This is the middle storey of a round robot base. It joins the posts below to those above and carries the front castors and electronics. Positions are in mm from the robot's centre, x to the rear.

- M6 posts below: (±236, ±47), (-50, ±148), (65, ±124.85), (65, ±171.15). Above: (±193, ±162).
- Castor brackets, 70 mm wide, centred at (-181.9, ±105): M5 on 122 x 34, the long side square to the radius. Each pushes up with up to 350 N, as much as 24 mm off its centre.
- Laser scanner at (-190, 0): M3 on 40 x 40, from below.
- Electronics tray: M4 on 170 x 222, centred.
- Cable socket: M4 at (185, -72) and (185, -148).
- Power board: 4.2 mm press-in standoffs at (172 ±45, ±55).
- The battery, 150 x 170, and its 204 mm long straps lift out through the middle.
- Cable grommets for 40 mm holes at (165, 105) and (-142, 40).
- A drum of 278 mm inside radius is lowered past; its lugs reach in to x = ±249.
- 25 a year.

Nearly everything here is a hole in a known place, so one flat laser-cut plate does the job, drilled and tapped afterwards.

The outline is a circle of 268 mm radius, 10 mm inside the drum. Flats at x = ±246 let the drum's lugs pass with about 3 mm to spare. The hatch is 208 x 200 mm, so the 204 mm straps come out with the battery.

The plate is 5 mm 6061-T6. The hardest load is a castor pushing up with 350 N, at worst 82 mm from the nearest upper post. Taken on a strip as wide as a 70 mm bracket, that is 29 N m on 292 mm³, about 98 MPa, little more than a third of the alloy's yield. The same 5 mm gives the M4 screws of tray and socket more than one diameter of thread, so they need no nuts on the underside.

CAD program (FreeCAD, mm):

```python
"""Scanner plate."""

import math

import FreeCAD as App
import Part
from FreeCAD import Vector

PLATE_T = 5  # scanner, deck and shelf plates
PLATE_R = 268
SCANNER_FLATS = 492  # the drum's foot lugs pass them
HATCH = (208, 200)  # the battery lifts out through it
CABLE_HOLES = ((165, 105), (-142, 40))
CABLE_HOLE_D = 40
LOWER_POST_AT = (236, 47)
CORNER_ANGLES = (40, 140, 220, 320)  # upper posts and deck screws
UPPER_POST_R = 252
ROCKER_Y = 148
PIVOT_X = 65
PIVOT_POST = (36, 12)
END_PLAY = 0.15
GUIDE_X = -50  # the post that carries the rubber stops
CARRIER_T = 32
BUSH_FLANGE_T = 1
CASTOR_R = 210
CASTOR_ANGLES = (30, 150, 210, 330)
CASTOR_H = 100
BRACKET_HOLES = (122, 34)
POWER_X = 172  # on the scanner plate, out of the wet, with its fuses just inside the rear panel
POWER_HOLES = (110, 90)
STANDOFF_D = 4.2
E_TRAY_HOLES = (170, 222)
LIDAR_X = -190
LIDAR_HOLES = 40
COUPLING_AT = (185, -110)  # one plug for all leads of the upper body, reached through the rear opening
COUPLING_HOLES = 76
CLEAR = {3: 3.4, 4: 4.5, 5: 5.5, 6: 6.6, 8: 9}


def sin(angle):
    return math.sin(math.radians(angle))


def cos(angle):
    return math.cos(math.radians(angle))


def polar(radius, angle):
    return radius * cos(angle), radius * sin(angle)


def grid(dx, dy, x=0, y=0):
    return [(x + i * dx / 2, y + j * dy / 2) for j in (-1, 1) for i in (-1, 1)]


def spot(place, x=0, y=0, z=0):
    return tuple(place.multVec(Vector(x, y, z)))


def drilled(points, diameter):
    """Cylinders for round holes through the plate."""
    return [Part.makeCylinder(diameter / 2, PLATE_T, Vector(x, y, 0)) for x, y in points]


LOWER_POSTS = grid(2 * LOWER_POST_AT[0], 2 * LOWER_POST_AT[1])
GUIDES = [(GUIDE_X, s * ROCKER_Y) for s in (-1, 1)]
CHEEK_Y = CARRIER_T / 2 + BUSH_FLANGE_T + END_PLAY + PIVOT_POST[1] / 2
PIVOT_POSTS = [(PIVOT_X, s * ROCKER_Y + d * CHEEK_Y) for s in (-1, 1) for d in (-1, 1)]
UPPER_POSTS = [polar(UPPER_POST_R, a) for a in CORNER_ANGLES]
CASTORS = [polar(CASTOR_R, a) for a in CASTOR_ANGLES]
CASTOR_SEATS = [
    App.Placement(Vector(x, y, CASTOR_H), App.Rotation(Vector(0, 0, 1), a + 90 if x < 0 else 0))
    for (x, y), a in zip(CASTORS, CASTOR_ANGLES)
]
FRONT_SEATS = CASTOR_SEATS[1:3]
BRACKET_SCREWS = [spot(seat, x, y)[:2] for seat in FRONT_SEATS for x, y in grid(*BRACKET_HOLES)]
POWER_SCREWS = grid(*POWER_HOLES[::-1], POWER_X)
COUPLING_SCREWS = [(COUPLING_AT[0], COUPLING_AT[1] + s * COUPLING_HOLES / 2) for s in (-1, 1)]
LIDAR_SCREWS = grid(LIDAR_HOLES, LIDAR_HOLES, LIDAR_X)

plate = Part.makeCylinder(PLATE_R, PLATE_T)
plate = plate.common(
    Part.makeBox(SCANNER_FLATS, 3 * PLATE_R, PLATE_T, Vector(-SCANNER_FLATS / 2, -3 * PLATE_R / 2, 0))
)

hatch = Part.makeBox(*HATCH, PLATE_T, Vector(-HATCH[0] / 2, -HATCH[1] / 2, 0))
hatch = hatch.makeFillet(10, [e for e in hatch.Edges if abs(e.Length - PLATE_T) < 1e-6])
plate = plate.cut(hatch)

holes = drilled(CABLE_HOLES, CABLE_HOLE_D)
holes += drilled(LOWER_POSTS + GUIDES + PIVOT_POSTS + UPPER_POSTS, CLEAR[6])
holes += drilled(BRACKET_SCREWS, CLEAR[5])
holes += drilled(LIDAR_SCREWS, CLEAR[3])
holes += drilled(grid(*E_TRAY_HOLES) + COUPLING_SCREWS, 4)
holes += drilled(POWER_SCREWS, STANDOFF_D)
plate = plate.cut(holes)

result = plate
Part.show(result)
```
